The belly door of a toy drone carries the battery pack and is opened by hand at every recharge, without tools. Datum: x, y from the craft's centre, z up from the belly's outer face, in mm.
- Hatch: 24.6 wide, rear edge at y -28.
- Hinge: two cradles, open at the top, each 2.0 wide, from x ±12.3 to ±14.3, axis at y 28.2, z 0. The door is laid in from inside and must fold back about 200 degrees.
- Catch: a ledge 10 wide at the rear edge, top at z 4.4. A nail notch in the hull lies outside it.
- Free room for the catch: behind y -20.2, within x ±4.4, up to z 14.3, where the pack's balance wires cross.
- The pack, 20 x 38, rests on the door at z 1.4, centred at y 6. It presses with 12 N in a hard landing.
- At most one side slide in the mould.

The catch is worked at every flight, so it has to flex without being a separate spring. I mould door, pivots and catch as one piece in ABS.

The plate is 24.2 mm wide and 1.4 mm thick. Even with the 12 N taken at mid-span, 12 x 56/4 = 168 N mm on a section modulus of 7.9 mm³ gives 21 MPa, about half of what ABS bears.

A short straight leaf would be stiff and highly strained. I fold it into an upside-down U, 8 mm wide with 1.6 mm legs, rising to z 13.7, so both legs bend. The barb overlaps the ledge by 0.7 mm. The ledge pushes up outside the leaf, so the pack's weight draws the barb further on. A tab reaches 0.6 mm below the belly for the fingernail.

The 1.8 mm pivots have their axis in the outer face, where the mould parts. A gap in the plate under the U lets a blade of the mould form its inside, so no slide is needed.

The part in build123d (millimetres):

```python
"""Battery door. The belly's outer face, z 0 in the brief, lies at z 35.8 (BELLY_Z) here; x and y are the same."""

import math
from build123d import *

DRAFT = 1.0
BELLY_Z = 35.8
HATCH = (24.6, 56)
DOOR_T = 1.4
DOOR_GAP = 0.2
DOOR_LIP = (1.2, 2.4)
HINGE_Y = 28.2
HINGE_Z = BELLY_Z
KNUCKLE_R = 1.3
KNUCKLE_W = 1.6
PIVOT_D = 1.8
PIVOT_L = 2
CATCH_W, CATCH_T, CATCH_ROOT_Y, CATCH_TOP, CATCH_LEDGE_Z, CATCH_BARB, CATCH_GRIP = 8, 1.6, -20.8, (-25.8, 49.5), 40.2, 0.7, 0.6
BATTERY = (20, 38, 15)
BAY_FLOOR_Z = BELLY_Z + DOOR_T
PACK_PLAY = (0.4, 0.6, 1.8)
TRAY_Z = BAY_FLOOR_Z + BATTERY[2] + PACK_PLAY[2]
UP = (Align.CENTER, Align.CENTER, Align.MIN)
CUT = Mode.SUBTRACT


def slab(length, width, z0, z1, mode=Mode.ADD):
    """A plain block between two heights."""
    with Locations((0, 0, min(z0, z1))):
        Box(length, width, abs(z1 - z0), align=UP, mode=mode)


def rib(length, width, tip, root, mode=Mode.ADD, draft=DRAFT / 2):
    """A block of that size at its tip, with draft toward its root."""
    more = 2 * abs(root - tip) * math.tan(math.radians(draft))
    ends = [Wire.make_rect(length + m, width + m, Plane.XY.offset(z)) for m, z in ((0, tip), (more, root))]
    add(Solid.make_loft(ends, ruled=True), mode=mode)


def catch_outline():
    """The door's spring catch from the side (y, z): up from the door, over, and down past the barb to the finger tab."""
    (top_y, top_z), edge, t = CATCH_TOP, -HATCH[1] / 2 + DOOR_GAP, CATCH_T
    outside = [(CATCH_ROOT_Y, BELLY_Z), (CATCH_ROOT_Y - 0.3, top_z - 0.6), (CATCH_ROOT_Y - 0.9, top_z), (top_y + 0.6, top_z), (top_y, top_z - 0.6), (edge + 0.4, CATCH_LEDGE_Z + 2.4),
               (edge - DOOR_GAP - CATCH_BARB, CATCH_LEDGE_Z + 0.5), (edge - DOOR_GAP - CATCH_BARB, CATCH_LEDGE_Z)]
    inside = [(edge, CATCH_LEDGE_Z), (edge + 0.1, BELLY_Z - CATCH_GRIP), (edge + 0.1 + t, BELLY_Z - CATCH_GRIP), (edge + 0.2 + t, CATCH_LEDGE_Z), (edge + 0.4 + t, CATCH_LEDGE_Z + 2.2),
              (top_y + t, top_z - t), (CATCH_ROOT_Y - 0.3 - t, top_z - t), (CATCH_ROOT_Y - 0.1 - t, BELLY_Z)]
    return outside, inside


def catch_body(outline):
    with BuildPart() as p:
        with BuildSketch(Plane.YZ):
            Polygon(*outline, align=None)
        extrude(amount=CATCH_W, both=True)
        rib(CATCH_W - 0.3, 2 * HATCH[1], TRAY_Z, BELLY_Z - 3, Mode.INTERSECT, 0.6)
    return p.part


width, rear = HATCH[0] - 2 * DOOR_GAP, -HATCH[1] / 2 + DOOR_GAP
outside, inside = catch_outline()
along_x = dict(rotation=(0, 90, 0))
with BuildPart() as p:
    with Locations((0, (HINGE_Y + rear) / 2)):
        slab(width, HINGE_Y - rear, BELLY_Z, BAY_FLOOR_Z)
    with Locations((0, HINGE_Y, HINGE_Z)):
        slab(width, DOOR_LIP[0], 0, DOOR_LIP[1])  # narrows the gap to the hull in front of the hinge
        with GridLocations(width - KNUCKLE_W, 1, 2, 1):
            Cylinder(KNUCKLE_R, KNUCKLE_W, **along_x)
        with GridLocations(width + PIVOT_L, 1, 2, 1):
            Cylinder(PIVOT_D / 2, PIVOT_L, **along_x)
    with Locations((0, rear)):
        slab(CATCH_W + 2, 2 * (inside[-1][0] - rear), BELLY_Z - 1, CATCH_LEDGE_Z, CUT)
    add(catch_body(outside + inside))

result = p.part
```
